To free the wrist of a prosthetic hand, the user pulls a sprung pin outward with two fingertips. This part is what they hold. 100 are needed a year.
- Datum: the flat outer face of the pin's housing, on the pin's axis.
- The pin's 2.5 mm stem ends flush with that face. Beyond it follow 1 mm of relief and an M2 thread that ends 2.6 mm out.
- When the pin is locked, this part rests on the face and so sets how far the pin goes in.
- The spring pulls with 2.8 N at rest and 6 N when the pin is drawn 1.7 mm.
- The underside of the hand turns 3.9 mm above the axis.
- It must not catch a sleeve or glove, and it must stand sweat.

The pull is only 6 N, so grip and snagging decide the shape. The knob was meant to be turned from stainless 303, but that misses the need to stand sweat: its sulphur, there for easy turning, lets salt pit it even when passivated. Before it is made, the steel must change to 316L, which turns more slowly but stands sweat. The knob is then tumbled and passivated.

The head is 7 mm across, which leaves 0.4 mm below the turning hand. Under it a neck of 4.5 mm diameter and 1.8 mm length gives fingernails a lip of 1.25 mm to pull on. The whole knob stands out only 4.8 mm, and its outer edge is rounded by 1.5 mm so that cloth slides over.

The foot is flat. It seats on the pin's shoulder and on the housing's face, and so stops the pin at its locked depth.

The M2 thread is 3.1 mm deep, 0.5 mm more than the pin reaches, so the pin never bottoms before the foot seats. 1.6 mm of thread engage, or four turns. The blind hole leaves about 0.4 mm of metal under the rounded top.

The part in CadQuery (millimetres):

```python
"""Detent knob."""

import math
import cadquery as cq

KNOB_D, KNOB_LENGTH, KNOB_ROUND, KNOB_NECK_D, KNOB_NECK = 7, 4.8, 1.5, 4.5, 1.8
KNOB_THREAD = 2
KNOB_SHANK = 2.6
PITCH = {1.6: 0.35, 2: 0.4, 2.5: 0.45, 3: 0.5, 4: 0.7}

DRILL_POINT, TAP_RUN_OUT = 140, 2.5


def tapped_bore(d, depth):
    """A blind tapped hole up from the origin, with its core drilled on past the thread."""
    r, point = d / 2, math.tan(math.radians(90 - DRILL_POINT / 2))
    pitch = PITCH[d]
    core, end = r - pitch / 2, depth + TAP_RUN_OUT * pitch
    return (
        cq.Workplane("XZ")
        .polyline([(0, 0), (r, 0), (r, depth), (core, depth), (core, end), (0, end + core * point)])
        .close()
        .revolve(360, (0, 0, 0), (0, 1, 0))
    )


knob = (
    cq.Workplane("XY")
    .workplane(offset=KNOB_NECK)
    .circle(KNOB_D / 2)
    .extrude(KNOB_LENGTH - KNOB_NECK)
    .faces(">Z")
    .edges()
    .fillet(KNOB_ROUND)
)
neck = cq.Workplane("XY").circle(KNOB_NECK_D / 2).extrude(KNOB_NECK)

result = knob.union(neck).cut(tapped_bore(KNOB_THREAD, KNOB_SHANK + 0.5))
```
